One of two rails on which a flying disc slides through a launcher. It also ties the launcher's frame to its rear hinge.

- Datum: the hinge axis, an M6 screw across the rail.
- Disc's sliding plane: 7.5 mm above the datum, smooth, with nothing standing out.
- Three cross arms, 20 mm wide, pass below, their tops 7.5 mm under the datum: 411 and 241 mm ahead, 39 mm behind. M3 screws.
- A side wall is held at datum height by M3 screws across the rail, 223.5, 331, 428.5 and 551 mm ahead.
- Level rest: a beam 596 to 611 mm ahead, its top 2.5 mm above the datum.
- Loads: 170 N pull between front arm and hinge; up to 37 N on the level rest.
- One a year.

The sliding plane is 15 mm above the arms, so 15 × 15 × 1 mm box tube fills the height exactly. It is sawn from 6063 to 675 mm.

Screw heads may not stand in the disc's way. The arm screws therefore bear inside, on the lower wall, and go in through 7 mm holes in the top. The cross screws and the hinge screw pass through crush sleeves, for each of which one side wall is opened.

At the front, the lower 10 mm is milled away over 17 mm. The lip that remains is 5 mm high and rests on the 15 mm beam, with 2 mm to spare behind it. With 37 N about 10 mm from its root and a section modulus of 12 mm³, it sees about 30 N/mm².

The pull matters less. At the hinge hole about 39 mm² remains, so 170 N gives 4.4 N/mm².

CAD program (FreeCAD, mm):

```python
"""Left runner. Its own origin is on the tube's axis at mid-length, 273.5 mm ahead of the hinge axis; its z runs to the rear, y up and x outward."""

import FreeCAD as App
import Part
from FreeCAD import Vector

X, Y, Z = Vector(1, 0, 0), Vector(0, 1, 0), Vector(0, 0, 1)
EDGE = 0.4  # clearance holes run so far past each end of the grip
SLEEVE_PLAY = 0.2
CLEARANCE = {3: 3.4, 6: 6.6}
SPACER = {3: 6, 6: 10}  # outer diameters of the crush sleeves in tubes
END_Y, BEAM_TOP = 300, 455
PIVOT_Y = 311
TUBE_W, TUBE_WALL = 15, 1  # cross bars, runners and posts
ARM_W = 20
ARM_Z = 435
ARM_Y = (-100, 70, 350)
ARM_TOP = ARM_Z + ARM_W / 2
RUNNER_Y, ACCESS = (-END_Y, 375), 7
RUNNER_LIP = 17  # rests on the front beam when the launcher is level
RUNNER_Z = ARM_TOP + TUBE_W / 2
WALL_HOLES = (-240, -20)
POST_Y = (ARM_Y[0] - (ARM_W + TUBE_W) / 2, ARM_Y[1] + (ARM_W + TUBE_W) / 2)


def mid(span):
    return (span[0] + span[1]) / 2


def extent(span):
    return span[1] - span[0]


def box_tube(w, wall, length):
    """A length of square tube, centred on the origin."""
    inner = w - 2 * wall
    outside = Part.makeBox(w, w, length, Vector(-w / 2, -w / 2, -length / 2))
    inside = Part.makeBox(inner, inner, length + 2, Vector(-inner / 2, -inner / 2, -length / 2 - 1))
    return outside.cut(inside)


def drill(start, way, d, depth):
    """A cutter for a hole from a point."""
    return Part.makeCylinder(d / 2, depth, start, way)


def clear_tube(y, size, way):
    """Clearance through both side walls, opened out in the first one for the crush sleeve."""
    at = Vector(0, 0, y - mid(RUNNER_Y)) - way * (TUBE_W / 2)
    return [
        drill(at - way * EDGE, way, CLEARANCE[size], TUBE_W + 2 * EDGE),
        drill(at, way, SPACER[size] + SLEEVE_PLAY, (TUBE_W - TUBE_WALL) / 2),
    ]


runner = box_tube(TUBE_W, TUBE_WALL, extent(RUNNER_Y))
runner = runner.cut(Part.makeBox(
    2 * TUBE_W, TUBE_W, RUNNER_LIP,
    Vector(-TUBE_W, BEAM_TOP - RUNNER_Z - TUBE_W, -extent(RUNNER_Y) / 2),
))

holes = []
for y in ARM_Y:
    at = Vector(0, -TUBE_W / 2 - EDGE, y - mid(RUNNER_Y))
    holes.append(drill(at, Y, CLEARANCE[3], TUBE_WALL + 2 * EDGE))
for y in POST_Y + WALL_HOLES:
    holes += clear_tube(y, 3, X)
holes += clear_tube(PIVOT_Y, 6, -X)
for y in ARM_Y:
    holes.append(drill(Vector(0, TUBE_W / 2, y - mid(RUNNER_Y)), -Y, ACCESS, TUBE_WALL))

for hole in holes:
    runner = runner.cut(hole)

result = runner.removeSplitter()
Part.show(result)
```
